A crank in the palm of a prosthetic hand pulls the thumb shut through a short rod with a ball joint at each end. The joints are bought rod ends with a male M3 thread, 6 mm long, that starts 6 mm from the ball's centre. Your part joins them so that the ball centres stand 25.5 mm apart.

The crank's flat underside lies 3.8 mm above the centre of its ball. When the hand closes, the rod swings beneath the crank, nearly parallel to it, and the crank covers it up to about 9 mm from that centre. The other end is free.

The pull reaches 360 N at every firm grip. The rod is in view on the thumb side under a thin glove. Make 300 a year.

25.5 mm less two necks of 6 leaves a sleeve 13.5 mm long. One M3 thread right through takes both rod ends, whose 6 mm threads leave 1.5 mm between them.

It is turned from 6061 and anodised. Over the 5 mm next to the crank it is Ø6, because a radius of 3 mm fits under the 3.8 mm of headroom. The rest, out beyond the crank, is Ø9.5.

The thin end is the weak section: 360 N on the 21 mm² between Ø6 and the M3 thread is 17 MPa, so an ordinary alloy does. The outer edges have a 0.8 mm chamfer, since a glove lies over them.

The part in OpenSCAD (millimetres):

```openscad
// Link sleeve. z runs along it, from 0 at the thumb's end to the thin end at the crank.

$fn = 96;
eps = 0.01;

function polar(radius, angle) = [radius * cos(angle), radius * sin(angle)];

MOTOR = [40, 3];
YOKE_TOP = -16.4;
YOKE_T = 4;
YOKE_BOTTOM = YOKE_TOP - YOKE_T;
CAM_FACE = YOKE_BOTTOM - 0.7;
CRANK_T = 4.2;
CRANK_PIN = polar(5.8, -70);
WHEEL_AT = [25.4, -39, -18.5];
ROOT_YAW = 43;
HINGE_Y = 14;
LEVER_EYE = [HINGE_Y, -14.1];
LEVER_FACE = -1.2;
BALL_RISE = 3.8;
ROD_END_NECK = 6;
SLEEVE_D = 9.5;
THIN_D = 6;
THIN_LENGTH = 5;
BORE_D = 3;
EDGE = 0.8;

// the thumb's root in the palm: x along the axis on which the thumb closes
function root_point(x, y, z) = WHEEL_AT + [
    x * cos(ROOT_YAW) + y * sin(ROOT_YAW),
    -x * sin(ROOT_YAW) + y * cos(ROOT_YAW),
    z
];

CRANK_BALL = [MOTOR[0] + CRANK_PIN[0], MOTOR[1] + CRANK_PIN[1], CAM_FACE - CRANK_T - BALL_RISE];
LEVER_BALL = root_point(LEVER_FACE - BALL_RISE, LEVER_EYE[0], LEVER_EYE[1]);
SLEEVE_LENGTH = norm(CRANK_BALL - LEVER_BALL) - 2 * ROD_END_NECK;

// Turned steps, with their proud edges chamfered.
module turned() {
    shoulder = SLEEVE_LENGTH - THIN_LENGTH;
    rotate_extrude()
        polygon([
            [0, 0],
            [SLEEVE_D / 2 - EDGE, 0],
            [SLEEVE_D / 2, EDGE],
            [SLEEVE_D / 2, shoulder - EDGE],
            [SLEEVE_D / 2 - EDGE, shoulder],
            [THIN_D / 2, shoulder],
            [THIN_D / 2, SLEEVE_LENGTH - EDGE],
            [THIN_D / 2 - EDGE, SLEEVE_LENGTH],
            [0, SLEEVE_LENGTH]
        ]);
}

difference() {
    turned();
    translate([0, 0, -eps])
        cylinder(d = BORE_D, h = SLEEVE_LENGTH + 2 * eps);
}
```
